- Fixed pin on which an idler gear turns, inside the gear case of a pipe crawler.
- Distances run outward from the inner face of the chassis wall.
  - Aluminium wall, 0 to 6.5 mm, with a through hole of 7.93 mm that must hold the pin.
  - Gear from 7 to 15.5 mm, on a sintered bronze bush of 8 H7, 8 mm long.
  - Side cover from 16 mm, with a blind pocket of 8.06 mm, 3 mm deep. The cover goes on last, over all the pins at once.
- The gear pushes across the pin with up to 670 N, in either direction, at 53 rpm.
- Oil from the bush, grease on the teeth; dry gas around it.
- 2,400 a year.

Three fits share one plain diameter. At 7.96 mm the pin is 0.03 mm over the wall's hole, so it presses in and stays. It has 0.04 mm of running clearance in the bush and 0.1 mm in the cover's pocket, enough for six pins to find their pockets together. No steps are needed, so it can be ground in one pass.

Bending is mild. Even if the pocket gave no support, 670 N at 4.75 mm from the wall makes 670 × 4.75/49.5 = 64 MPa. The bush is what asks for a hard, smooth surface, so the pin is turned from 16MnCr5, case-hardened and ground.

It is 18 mm long. Set 0.5 mm below the wall's inner face, it ends 2.5 mm inside the pocket and cannot push the cover off its seat. Both ends have 0.5 mm chamfers, so it goes in either way round.

The model, in CadQuery:

```python
"""Idler pin. z runs outward from its inner end, which sits 0.5 mm outward of the wall's inner face."""

import cadquery as cq

LEAD_IN = 0.5
BUSH_BORE = 8  # ISO 2795 sintered bush, H7 once it is pressed in
PIN_D, PIN_L = BUSH_BORE - 0.04, 18  # idler pin

pin = cq.Workplane("XY").circle(PIN_D / 2).extrude(PIN_L).faces("<Z or >Z").edges().chamfer(LEAD_IN)

result = pin
```
